Some places in a building-block chassis need a stud where a beam or frame offers only a hole. This small piece makes the change.

- One side snaps into a through hole 4.9 mm in diameter in a 7.8 mm thick ABS part. Each end of the hole has a recess 6.2 mm wide and 0.8 mm deep.
- The other side stands on that part's face and presses into a block's underside or a round 4.77 mm seat. Both expect a stud 4.8 mm in diameter and 1.8 mm high.
- The part fills an 8 mm grid cell, and nothing may stand out of that cell at the hole's far end.
- It must not rattle, and fingers must be able to push it in and pull it out many times.
- It carries up to 3 N in any direction, indoors.
- 160,000 a year are needed.

The piece needs a spring at one end and a solid stud at the other. Acetal bends repeatedly without setting, and injection moulding forms both ends in one shot.

The pin is 4.8 mm thick with a 3.2 mm bore, which leaves a 0.8 mm wall. A 1 mm slit and a 2.2 mm window split it into two springy halves. Lips 5.5 mm across catch in the far recess, and both flanks are ramps, so it also comes out. I estimate about 10 N going in and 8 N coming out, to be tested.

Four ribs measure 4.99 mm across, 0.09 mm more than the hole, and take out the rattle. A 6 mm collar, 0.8 mm long, stops the pin on the floor of the near recess. It keeps the stud's foot level with the face, so that the stud stands the expected 1.8 mm above it; a 0.7 mm collar would let the foot sink 0.1 mm and leave only 1.7 mm. The tip ends 7.8 mm from the foot, level with the far face and 0.1 mm inside the cell, which ends at 7.9 mm. With the shorter collar, a tip 7.9 mm from the foot would end 8.0 mm from the face, 0.1 mm out of the cell. The lips are widest at 7.4 mm, and so catch in the far recess, which begins at 7.0 mm.

The stud is solid and chamfered by 0.3 mm. One slide draws the bore, and the gate lies on the solid end.

The part in CadQuery (millimetres):

```python
"""Half pin."""

import math
import cadquery as cq

U = 8
GAP = 0.1  # each block stands this far inside its cell
HOLE = 4.9
RECESS_DEEP = 0.8
DRAFT = 0.55
SLOPE = math.tan(math.radians(DRAFT))
TIGHT = 0.09  # interference of the fits that nothing else holds
LEAD_IN = 0.4
PIN, PIN_BORE, JOURNAL_BORE = 4.8, 3.2, 2.6
LIP, LIP_LONG = 5.5, 0.9  # lips 0.3 proud of the hole, so that they catch
COLLAR, COLLAR_LONG = 6, 1.4
SLIT, SLIT_ROOT, PIN_WINDOW, PIN_RIB = 1, 1.4, 2.2, 2
STUD, STUD_HIGH = 4.8, 1.8


def turned(points):
    """A body of revolution from (length, radius) points about X."""
    return cq.Workplane("XY").polyline(points).close().revolve(360, (0, 0, 0), (1, 0, 0))


def pin_lips(tip):
    """Two lips of the pin's own section, set out from the slit, so that they pass the hole when the halves spring in. Both flanks are ramps."""
    r, out = PIN / 2, (LIP - PIN) / 2
    lip = turned([(tip, 0), (tip, r - out), (tip - LEAD_IN, r), (tip - LIP_LONG, r - out), (tip - LIP_LONG, 0)])
    return [lip.translate((0, s * out, 0)) for s in (1, -1)]


def pin_end(cells=1, smooth=False, collar=COLLAR_LONG / 2, less=0):
    """A split pin from x = 0, with a collar at its root, by default half a one, and lips at its tip, which ends shorter by less.

    A friction pin has four ribs that take the play out of the hole, and a window in each cell that lets ribs and lips spring: the lips pass
    with 10 N going in and 8 N coming out. A smooth one is a gear's journal, with a thicker wall and no window.
    """
    tip, crest = cells * U - GAP - less, (HOLE + TIGHT - PIN_RIB) / 2
    end = turned([(0, 0), (tip, 0), (tip, PIN / 2 - LEAD_IN), (tip - LEAD_IN, PIN / 2), (collar, PIN / 2), (collar, COLLAR / 2),
                  (0, COLLAR / 2)])
    for lip in pin_lips(tip):
        end = end.union(lip)
    if not smooth:
        ribs = (
            cq.Workplane("YZ")
            .workplane(offset=SLIT_ROOT + 0.2)
            .polarArray(crest, 45, 360, 4)
            .circle(PIN_RIB / 2)
            .extrude(cells * U - 2 * SLIT_ROOT - 0.6)
        )
        end = end.union(ribs)
    end = end.cut(pin_bore(cells, smooth=smooth))
    slit = (
        cq.Workplane("XY")
        .center(tip, 0)
        .slot2D(2 * (U - GAP - SLIT_ROOT) if smooth else U, SLIT)
        .extrude(U, both=True)
    )
    end = end.cut(slit)
    if not smooth:
        windows = (
            cq.Workplane("XY")
            .pushPoints([((k + 0.5) * U - GAP, 0) for k in range(cells)])
            .box(U - 2 * SLIT_ROOT - 0.4, PIN_WINDOW, 2 * U)
            .edges("|Z")
            .fillet(0.5)
        )
        end = end.cut(windows)
    return end


def pin_bore(cells=1, past=0, smooth=False):
    start, tip, r = COLLAR_LONG / 2 + 0.3, cells * U + past, (JOURNAL_BORE if smooth else PIN_BORE) / 2
    return turned([(start, 0), (tip, 0), (tip, r + past * SLOPE), (start, r - (cells * U - start) * SLOPE)])


stud = cq.Workplane("YZ").circle(STUD / 2).extrude(-STUD_HIGH).faces("<X").edges().chamfer(0.3)
pin = pin_end(collar=RECESS_DEEP, less=GAP).union(stud)  # pushed home, its foot is level with the near face and its tip with the far one

result = pin
```
